Two cutters meet on the wire to part each nail; this slide carries the one on the -y side. Datum: x along the wire from the dies' face, z up from the wire, cutters shut at y = 0.

- Cutter: x 2 to 18, y 0 to -60, z ±10. It needs 1.5 mm of setting each way in x, and firm backing in y. Under it lies a ground shim, 15.1 × 35.6 × 3, centred at x 10.25, y -37.
- Clamp plate: underside at z 11; M8 screws at x 27 and 41, y -41.
- Rod: 20 wide, eye 32, pin 16 × 45, centred at x 24.5, y -148, z 0.
- Way: dovetail centred at x 24.5, sole at z -35, 32 wide, 12 high, 60° flanks, y -45 to -185. An oil groove runs along its middle, y -68 to -162.
- Room above the way: x 0 to 49.5.

Load 15 kN, stroke 24 mm, 763 a minute; 120 a year.

I mill the slide from 42CrMo4 bar, since it passes 15 kN from rod to cutter at every nail.

The cutter lies in a channel open toward the dies. Its rear wall at x 19.5 leaves 1.5 mm for setting, done by two M6 screws through that wall. A pocket in the floor keeps the shim in place.

Behind the cutter stands a solid post, from y -86. Its M8 thread, in line with the cutter's middle, takes a backing bolt. Between them the slide is cut down to z -15, so that a spanner reaches the bolt.

The fork is 20.2 mm wide for the 20 mm rod. The pin presses on its cheeks with 15,000 / (16 × 24.8) = 38 N/mm².

The dovetail is 0.02 mm under size on each side, and its sharp edges are cut away to clear the way's roots. Two cross grooves, at y -72 and -135, carry oil to both flanks. They stay over the way's groove throughout the 24 mm stroke.

The model, in CadQuery:

```python
"""Near cutter slide."""

import math
import cadquery as cq

SLIP = 0.02  # the dovetail's play on each side, and what each cutter stops short of the middle
END_PLAY = 0.2
PITCH = {3: 0.5, 4: 0.7, 5: 0.8, 6: 1, 8: 1.25, 10: 1.5, 12: 1.75, 16: 2}
CLEAR = {3: 3.4, 4: 4.5, 5: 5.5, 6: 6.6, 8: 9, 10: 11, 12: 13.5, 16: 17.5}
SIDE_Y = 265
CUTTER_L = 60
CUTTER_W = 16
CUTTER_H = 20
CUTTER_GAP = 0.5
CUTTER_SET, CUTTER_SIDE_SCREWS, CUTTER_SIDE_THREAD = 1.5, (-10, 10), 36  # the cutter is set by 1.5 mm each way along the wire
CUTTER_THROW = 12
CUTTER_ROD_L = 105
CUTTER_ROD_W = 20
SLIDE_W, SLIDE_FOOT, SLIDE_SOLE, SLIDE_POST, SLIDE_TOP, SLIDE_WAIST, CUTTER_PIN_SCREW = 48, -23, -35, 86, 18, -15, 17
SLIDE_Y, SLIDE_EDGE, SLIDE_OIL_GROOVES, OIL_GROOVE = (16, 165), 1.5, (72, 135), (4, 1.5)
SHIM_X, SHIM_Y, SHIM_T, SHIM_PROUD, SHIM_R = (2.5, 18), (19, 55), 3, 0.5, 4.5
CLAMP_Y = 41
CLAMP_Z = (11, 22)
CLAMP_SCREWS = [(27, 0), (41, 0)]


def tan(degrees):
    return math.tan(math.radians(degrees))


def both(half, middle=0):
    return middle - half, middle + half


SLIDE_X = CUTTER_GAP + SLIDE_W / 2  # from the dies' face
CUTTER_BACK = CUTTER_GAP + CUTTER_SET + CUTTER_W
SLIDE_PIN = SIDE_Y - CUTTER_THROW - CUTTER_ROD_L - SLIP  # from the cutting edge


def slab(xs, ys, zs):
    return (
        cq.Workplane("XY")
        .box(xs[1] - xs[0], ys[1] - ys[0], zs[1] - zs[0], centered=False)
        .translate((xs[0], ys[0], zs[0]))
    )


def bores(plane, d, span, places=((0, 0),)):
    return cq.Workplane(plane).workplane(offset=span[0]).pushPoints(places).circle(d / 2).extrude(span[1] - span[0])


def tapped(plane, d, span, places=((0, 0),)):
    """Blind threads from span[0] to span[1]; the core hole goes three pitches further."""
    end = span[1] + math.copysign(3 * PITCH[d], span[1] - span[0])
    return bores(plane, d, span, places).union(bores(plane, round(d - PITCH[d], 1), (span[1], end), places))


def slide_dovetail(play):
    sole, neck = 16 + play, 16 + play - (SLIDE_FOOT - SLIDE_SOLE) * tan(30)
    return [(SLIDE_X - sole, SLIDE_SOLE), (SLIDE_X + sole, SLIDE_SOLE), (SLIDE_X + neck, SLIDE_FOOT), (SLIDE_X - neck, SLIDE_FOOT)]


def make_far_cutter_slide():
    """x counts from the dies' face, y from the cutting edge."""
    xs, ys = both(SLIDE_W / 2, SLIDE_X), SLIDE_Y
    slide = (
        cq.Workplane("YZ", origin=(xs[0], 0, 0))
        .polyline([(ys[0], SLIDE_FOOT), (ys[1], SLIDE_FOOT), (ys[1], SLIDE_TOP), (SLIDE_POST, SLIDE_TOP), (SLIDE_POST, SLIDE_WAIST),
                   (CUTTER_L - 2, SLIDE_WAIST), (CUTTER_L - 2, CLAMP_Z[0]), (ys[0], CLAMP_Z[0])])
        .close()
        .extrude(SLIDE_W)
    )
    dovetail = (
        cq.Workplane("XZ", origin=(0, ys[0], 0))
        .polyline(slide_dovetail(-SLIP))
        .close()
        .extrude(ys[0] - ys[1])
    )
    slide = slide.union(dovetail)
    for x, z in slide_dovetail(0)[:2]:  # its edges stay clear of the way's roots
        slide = slide.cut(slab(both(SLIDE_EDGE, x), ys, both(2 * SLIDE_EDGE, z)))
    for y in SLIDE_OIL_GROOVES:  # they take the oil from the guide's groove to both flanks
        slide = slide.cut(slab(xs, both(OIL_GROOVE[0] / 2, y), (SLIDE_SOLE, SLIDE_SOLE + OIL_GROOVE[1])))

    seat = slab((0, CUTTER_BACK + CUTTER_SET), (0, CUTTER_L), (-CUTTER_H / 2 - SHIM_PROUD, CLAMP_Z[0]))
    shim = slab(SHIM_X, SHIM_Y, (-CUTTER_H / 2 - SHIM_T, 0)).edges("|Z").fillet(SHIM_R)
    fork = slab(both((CUTTER_ROD_W + END_PLAY) / 2, SLIDE_X), (124, 180), (SLIDE_FOOT + 3, SLIDE_TOP)).edges("|Z").fillet(6)
    slide = slide.cut(seat).cut(shim).cut(fork)

    slide = (
        slide
        .cut(bores("XY", 6, (0, SLIDE_TOP), [(SLIDE_X + CUTTER_PIN_SCREW, SLIDE_PIN)]))
        .cut(bores("YZ", 16, xs, [(SLIDE_PIN, 0)]))
        .cut(tapped("ZX", 8, (SLIDE_POST, SLIDE_POST + 20), [(0, CUTTER_BACK - CUTTER_W / 2)]))
        .cut(tapped("XY", 8, (CLAMP_Z[0], -7), [(x, CLAMP_Y + y) for x, y in CLAMP_SCREWS]))
    )
    for d, start in ((6, CUTTER_BACK), (CLEAR[6], CUTTER_SIDE_THREAD)):
        slide = slide.cut(bores("YZ", d, (start, xs[1]), [(CLAMP_Y + y, 0) for y in CUTTER_SIDE_SCREWS]))
    return slide


result = make_far_cutter_slide().mirror("XZ")
```
